A belt drive in the right side of a robot's forearm stands up to 12 mm proud of its flat rim and needs a cover against spatter, sealed to IP54 over a gasket 0.8 mm thick when squeezed. From the driven pulley's axis, forward and up, the rim's corners are (73, 25.5), (-106, 116), (-386, 116), (-386, -36), (-214, 25) and (28.5, -72) mm, rounded by 55, 380, 22, 16, 260 and 55 mm, and its M4 threads are at (-354, 111), (-199, 111), (-54, 82), (51.5, 0), (-64, -29.5), (-214, 12.5) and (-381, 0). It may stand out 25 mm, and 1,500 are made a year.

Spatter would burn into a plastic cover, so this one is A356. Sand casting suits the long curved outline at this volume, and only the rim is faced and drilled.

It is 18 mm high with a 4 mm wall, so the room inside is 14 mm deep. With the gasket that leaves 2.8 mm over the highest point of the drive. The flanks have 3° of draft, and the outer edge is rounded by 8 mm.

The screws sit close to the rim. At each one a round-ended notch runs out through the edge, down to 7 mm above the rim. Short M4 screws then do, their heads lie below the surface, and a driver gets straight in. Inside, the wall follows each notch, so the belt room stays closed and the screws stay outside it. These inner walls narrow by 1.5° toward the rim, from a half width of 9 mm at the top, which leaves 4.2 mm of wall round each notch. If they widened by 1.5° instead, 0.4 mm over the room's depth, the pattern would tear the sand as it is drawn.

The model, in FreeCAD:

```python
"""Near cheek cover, rim down on z = 0, with x forward, y up and z outward. The driven pulley's axis is at x = 644, y = 0."""

import math
import FreeCAD as App
import Part
from FreeCAD import Vector

CLEAR = {3: 3.4, 4: 4.5, 5: 5.5, 6: 6.6, 8: 9, 10: 11, 12: 13.5, 14: 15.5, 16: 18}


def oblong(u0, u1, v0, v1, r=0):
    return [(u, v, r) for u, v in ((u0, v0), (u1, v0), (u1, v1), (u0, v1))]


SEAM_X = 255
CHEEK_R = 56
COVER_H = 18
COVER_WALL = 4
COVER_GRIP = 7
NECK_X = SEAM_X + 2
CHEEK_TOP = [(717, 25.5, CHEEK_R - 1), (538, 116, 380), (NECK_X + 1, 116, 22)]
CHEEK_UNDER = [(NECK_X + 1, -36, 16), (430, 25, 260), (672.5, -72, CHEEK_R - 1)]
COVER_SCREWS = [(290, 111), (445, 111), (590, 82), (695.5, 0), (580, -29.5), (430, 12.5), (263, 0)]


def outline(points, inset=0.0, z=0.0):
    """A wire through corners (x, y, radius), listed anticlockwise, and drawn in by inset."""
    spots, arcs = [Vector(x, y, z) for x, y, r in points], []
    for k, spot in enumerate(spots):
        a = (spot - spots[k - 1]).normalize()
        b = (spots[(k + 1) % len(spots)] - spot).normalize()
        turn = math.atan2(a.cross(b).z, a.dot(b))
        inward = Vector(-a.y - b.y, a.x + b.x, 0).normalize()
        corner = spot + inward * (inset / math.cos(turn / 2))
        r = max(points[k][2] - math.copysign(1, turn) * inset, min(points[k][2], 1))
        run, rise = r * abs(math.tan(turn / 2)), math.copysign(r / math.cos(turn / 2) - r, turn)
        arcs.append((corner - a * run, corner + inward * rise, corner + b * run))
    edges = []
    for before, arc in zip(arcs[-1:] + arcs, arcs):
        edges += [Part.LineSegment(before[-1], arc[0]).toShape(), Part.Arc(*arc).toShape()]
    return Part.Wire(edges)


def drafted(a, b, points, inset=0.0, draft=1.5, edge=0):
    """An outline that narrows by its draft from z = a to z = b, with the rim at b rounded by edge."""
    less = abs(b - a) * math.tan(math.radians(draft))
    solid = Part.makeLoft([outline(points, inset, a), outline(points, inset + less, b)], True, True)
    if edge:
        solid = solid.makeFillet(edge, [e for e in solid.Edges if abs(e.CenterOfMass.z - b) < 0.01])
    return solid


CHEEK = CHEEK_TOP + CHEEK_UNDER


def notches(low, high, r, grow):
    """At each screw a round-ended channel that runs out through the cover's edge."""
    rim = outline(CHEEK)
    channels = []
    for x, y in COVER_SCREWS:
        point = Vector(x, y, 0)
        way = rim.distToShape(Part.Vertex(point))[1][0][0] - point
        channel = drafted(low, high, oblong(-r, 16, -r, r, r - 0.5), draft=grow)
        channel.Placement = App.Placement(point, App.Rotation(Vector(0, 0, 1), math.degrees(math.atan2(way.y, way.x))))
        channels.append(channel)
    return channels


def cover_body(wall):
    return drafted(-2, COVER_H - wall, CHEEK, wall, 3, 8 - wall)


cover_outside = cover_body(0).cut(notches(COVER_GRIP, COVER_H + 1, 4.5, -1.5))
cover_room = cover_body(COVER_WALL).cut(notches(COVER_H, -3, 9, 1.5))  # narrower toward the rim, so that the pattern leaves the sand
cover = cover_outside.cut(cover_room)

# the rim is faced at z = 0, then drilled for the screws
u, v, _ = zip(*CHEEK)
cover = cover.cut(Part.makeBox(max(u) - min(u) + 4, max(v) - min(v) + 4, 2, Vector(min(u) - 2, min(v) - 2, -2)))
cover = cover.cut([Part.makeCylinder(CLEAR[4] / 2, COVER_GRIP + 1, Vector(x, y, 0)) for x, y in COVER_SCREWS])

result = cover
Part.show(result)
```
